- First gear of a small 12 V flap drive; it must keep the flap from driving the motor back when power is off.
- Motor shaft: 2 mm, with a 2.04 mm knurl 8 mm long, centred on the wheel's axis. It stalls at 7.5 mNm and runs at about 2,550 rpm both ways. With power off, the motor's detent resists with at least 0.5 mNm.
- Worm wheel: 35 straight teeth, module 0.4, 20° pressure angle, each 0.04 mm thicker than standard, outside diameter 14.8 mm. Its axis crosses the shaft's at a right angle, 9.75 mm away.
- Room along the shaft from the wheel's axis: 8.3 mm toward the motor, 5.3 mm toward the shaft's tip.
- Thrust up to 18 N either way, when the motor stalls at the lowest friction.
- Greased; friction about 0.07 to 0.10; −40 to +85 °C.
- 600,000 a year.

A small lead angle does the holding. The 9.75 mm centre distance less the wheel's 7 mm pitch radius leaves a 5.5 mm pitch diameter. One start then gives 0.4/5.5, or 4.2°, which holds down to a friction of about 0.07. That is the bottom of the range and leaves nothing for a car's shaking; the motor's 0.5 mNm detent carries the hold down to about 0.06, even at 18 N. Two starts would give 8.3° and let go.

Free-cutting brass C360 suits an automatic lathe, which turns, reams, threads and parts each worm in one chucking.

The wheel's outside circle meets the worm over 6.7 mm, so the thread is 8 mm long and runs out at both ends. A 0.8 mm hub, 4.2 mm across, adds to the length on the tip side. The groove is 0.14 mm wider than half the lead: 0.04 mm for the wheel's thicker teeth and 0.10 mm of backlash.

The 2 mm bore presses on the 2.04 mm knurl and leaves 1.25 mm of brass under the thread.

The part in CadQuery (millimetres):

```python
"""Worm, with z along the shaft toward the motor; the thread begins at z = 0, and the wheel's axis passes at z = 4."""

from math import pi, radians, tan
import cadquery as cq

FINE = 0.4
STOUT_WORM = 0.15
WORM_BACKLASH = 0.2
WORM_D, WORM_L, WORM_HUB_D, WORM_HUB_L, WORM_BORE = 5.5, 8, 4.2, 0.8, 2
LEAD, WORM_TIP_R, WORM_ROOT_R = pi * FINE, WORM_D / 2 + FINE, WORM_D / 2 - 1.25 * FINE


def worm_groove(r):
    """Width of the worm's groove at this radius."""
    return LEAD / 2 + (WORM_BACKLASH + STOUT_WORM) * FINE + 2 * (r - WORM_D / 2) * tan(radians(20))


# Single start, right hand, module 0.4; the hub faces away from the motor
top, root = WORM_TIP_R, WORM_ROOT_R
half = [worm_groove(r) / 2 for r in (root, top + 0.1)]
groove = (
    cq.Workplane("XZ")
    .polyline([(root, -half[0]), (top + 0.1, -half[1]), (top + 0.1, half[1]), (root, half[0])])
    .close()
    .sweep(cq.Wire.makeHelix(LEAD, LEAD, WORM_D / 2), isFrenet=True)
)

worm = cq.Workplane("XY").circle(top).extrude(WORM_L).rotate((0, 0, 0), (0, 0, 1), 90)
for turn in range(-1, round(WORM_L / LEAD) + 1):
    worm = worm.cut(groove.translate((0, 0, turn * LEAD)))

hub = cq.Workplane("XY").circle(WORM_HUB_D / 2).extrude(-WORM_HUB_L)
bore = cq.Workplane("XY").circle(WORM_BORE / 2).extrude(1.5 * WORM_L, both=True)

result = worm.union(hub).cut(bore)
```
